- Two of these make a toy carrot that a child holds to a toy animal's mouth. Both halves should be the same piece.
- Datum: tip of the carrot, x along its axis.
- Whole carrot: about 55 mm long, thick enough for a small hand, with no sharp edges.
- Magnet: 8 mm in diameter, 12 mm long, lying on the axis from x = 7. A sensor in the animal's muzzle must feel it through the tip.
- Leaves: a soft piece with a 4.4 mm stalk that leaves the thick end on the axis. A 7 mm collar inside, at x = 52, holds it.
- A swallowed magnet is dangerous, so the carrot must never open. Take 70 N pulling the halves apart, and drops onto hard floors.
- 200,000 halves a year.

The joint matters most here, since it is all that keeps the magnet from a child. Screws could be undone, so the halves are welded by ultrasound, which suits ABS. They are injection moulded with 2 mm walls.

To make the halves alike, everything on one flank has its counterpart on the other. One side has a raised lip 0.8 mm high and two 2 mm pegs, the other the matching step and holes. Turn one half over and they fit. The lip is about 1 mm wide and runs some 52 mm along each flank, so 70 N puts about 70 / 105 = 0.7 MPa on the weld. The step also hides the seam and stops a blade.

The lip itself ends 0.1 mm short of the step's floor, so a flat lip would touch nothing there and would not weld. Each lip therefore has a pointed ridge along its top, 0.5 mm high and with a 60° point, which melts to fill that gap over the lip's whole width. The ridge is 0.58 mm wide at its foot, so its section is 0.5 x 0.58 / 2 = 0.14 mm², and the gap takes only 0.1 x 0.95 = 0.095 mm². Before welding, the ridges hold the halves 0.4 mm apart; they are pressed until their outer edges meet.

The magnet's front end lies in the narrowing tip and its last 1.2 mm in an 8.1 mm pocket, closed by a wall about 1 mm thick behind it. That leaves 0.1 mm of play across and about 0.5 mm along the axis, which cement fills, so the magnet can't rattle. A 4.5 mm hole lets the stalk out and holds its collar.

Outside, the body swells to about 27.5 mm. Shallow creases make it read as a carrot.

The model, in build123d:

```python
"""Carrot half."""

import math
from build123d import *

DRAFT = 1
PLAY = 0.1
LEAD_IN = 0.4
FAR = 70  # beyond any wall
CARROT = [(0, 0), (0.6, 2.3), (3, 4.5), (9, 6.8), (22, 10.5), (36, 13.3), (46, 13.3), (51.5, 10.5), (54.2, 6), (55, 0)]
CARROT_WALL, CARROT_LIP, CARROT_RIDGE = 2, 0.8, 0.5  # a step joint, welded by ultrasound, which melts the ridge on the lip
CARROT_CREASES = [(12, 70), (19, 120), (26, 55), (32, 105), (40, 65), (44, 125)]
CARROT_PEGS, MAGNET, MAGNET_X = [(22, 4.6), (38, 8)], (8, 12), 7  # the magnet lies along the tip
STALK_D = 4.4


def widened(outline, by, mitred=False):
    """A closed outline moved outward all round."""
    points, moved = [Vector(p) for p in outline], []
    sense = math.copysign(90, sum(a.cross(b).Z for a, b in zip(points[1:] + points[:1], points)))
    for a, p, b in zip(points[-1:] + points, points, points[1:] + points[:1]):
        way = ((b - p).normalized() + (p - a).normalized()) / 2
        moved.append(p + way.rotate(Axis.Z, sense) * by / way.length ** (2 if mitred else 1))
    return moved


def loss(height, draft=DRAFT):
    return abs(height) * math.tan(math.radians(draft))


def slab(corners, z0, z1, grow=0, radius=0, draft=DRAFT / 2):
    """A polygon with round corners from z0, where it is larger by grow, narrowing by its draft to z1."""
    face = Face(Wire.make_polygon([p + Vector(0, 0, z0) for p in widened(corners, grow, True)]))
    face = face.fillet_2d(radius, face.vertices()) if radius else face
    way = Vector(0, 0, z1 - z0)
    return Solid.extrude_taper(face if face.normal_at().dot(way) > 0 else -face, way, draft) if draft else Solid.extrude(face, way)


def oblong(x0, x1, y0, y1):
    return [(x0, y0), (x1, y0), (x1, y1), (x0, y1)]


def centred(width, height, x=0, y=0):
    return oblong(x - width / 2, x + width / 2, y - height / 2, y + height / 2)


def post(at, root, tip, d, draft=DRAFT / 2):
    """A boss or a cored hole along Z that has the diameter d at its tip."""
    plane = Plane((*tuple(at)[:2], root), (1, 0, 0), (0, 0, tip - root))
    return Solid.make_cone(d / 2 + loss(tip - root, draft), d / 2, abs(tip - root), plane) if draft else Solid.make_cylinder(d / 2, abs(tip - root), plane)


def bore(at, z0, z1, d):
    return post(at, z0, z1, d, 0)


def spigot(at, root, tip, d, draft=0):
    """A peg or pilot with a chamfered tip."""
    return post(at, root, tip, d, draft).intersect(post(at, root, tip, d - 2 * LEAD_IN, 45)).solids()[0]


def carrot_line(depth=0):
    flanks = widened([(0.6, -2.3), *CARROT, (54.2, -6)], -depth)[2:-2]
    return Edge.make_spline([(CARROT[0][0] + depth, 0), *flanks, (CARROT[-1][0] - depth, 0)])


def carrot_form(depth):
    line = carrot_line(depth)
    return Solid.revolve(Face(Wire([line, Edge.make_line(line @ 1, line @ 0)])), 360, Axis.X).rotate(Axis.X, -90)


def carrot_step(side, depth, z0, z1):
    """The inner part of the wall along one flank, which stands up on one side and is sunk on the other."""
    flank = slab(oblong(0, CARROT[-1][0] - 2.5, *sorted((side * PLAY, side * 20))), z0, z1, draft=0)
    inner, outer = (Solid.extrude(Face(Wire([line, Edge.make_line(line @ 1, line @ 0)])).moved(Pos(0, 0, -2)), (0, 0, 4)) for line in (carrot_line(CARROT_WALL + 0.2 * (side < 0)), carrot_line(depth)))
    step = outer.cut(inner) if side > 0 else outer.cut(inner).mirror(Plane.XZ)
    return step.intersect(flank).solids()[0]


def carrot_ridge():
    """The ridge along the middle of the lip's top, with a 60° point; it is rooted a little way inside the lip."""
    line, sections = carrot_line(0.75 * CARROT_WALL + PLAY / 4), []
    root, tip = Vector(0, 0, PLAY - CARROT_LIP), Vector(0, 0, -CARROT_LIP - CARROT_RIDGE)
    half_width = (CARROT_RIDGE + PLAY) * math.tan(math.radians(30))
    for t in (k / 40 for k in range(41)):
        middle, across = line @ t, (line % t).rotate(Axis.Z, 90) * half_width
        sections.append(Wire.make_polygon([middle + across + root, middle - across + root, middle + tip]))
    flank = slab(oblong(0, CARROT[-1][0] - 2.5 - PLAY, 2 * PLAY, 20), 0, -2, draft=0)
    return Solid.make_loft(sections).intersect(flank).solids()[0]


radius = lambda at: carrot_line().intersect(Axis((at, 0, 0), (0, 1, 0))).vertices()[0].Y
bosses = [post((x, side * y), 20, -20, d) for x, y in CARROT_PEGS for side, d in ((1, 3.6), (-1, 4.2))]
with BuildPart() as half:
    add(carrot_form(0))
    split(bisect_by=Plane.XY)
    add(carrot_form(CARROT_WALL).cut(slab(centred(2.6, 40, MAGNET_X + MAGNET[1]), 20, -20), *bosses), mode=Mode.SUBTRACT)
    add([carrot_step(1, CARROT_WALL / 2 + PLAY / 2, PLAY, -CARROT_LIP), *(spigot(at, 1, -2.5, 2) for at in CARROT_PEGS)])
    add(carrot_ridge())
    add(carrot_step(-1, CARROT_WALL / 2, -1, CARROT_LIP + PLAY), mode=Mode.SUBTRACT)
    add([bore((0, 0), MAGNET_X, MAGNET_X + MAGNET[1] + PLAY, MAGNET[0] + PLAY).rotate(Axis.Y, 90), *(post((x, -y), -1, 6, 2) for x, y in CARROT_PEGS)], mode=Mode.SUBTRACT)
    add(bore((0, 0), CARROT[-1][0] - 5, FAR, STALK_D + PLAY).rotate(Axis.Y, 90), mode=Mode.SUBTRACT)
    for at, angle in CARROT_CREASES:
        crease = Solid.make_sphere(1).transform_geometry(Matrix([[0.8, 0, 0, 0], [0, 7, 0, 0], [0, 0, 1.2, 0]]))
        add(crease.moved(Rot(angle - 90, 0, 0) * Pos(at, 0, radius(at) + 0.6)), mode=Mode.SUBTRACT)

result = half.part
```
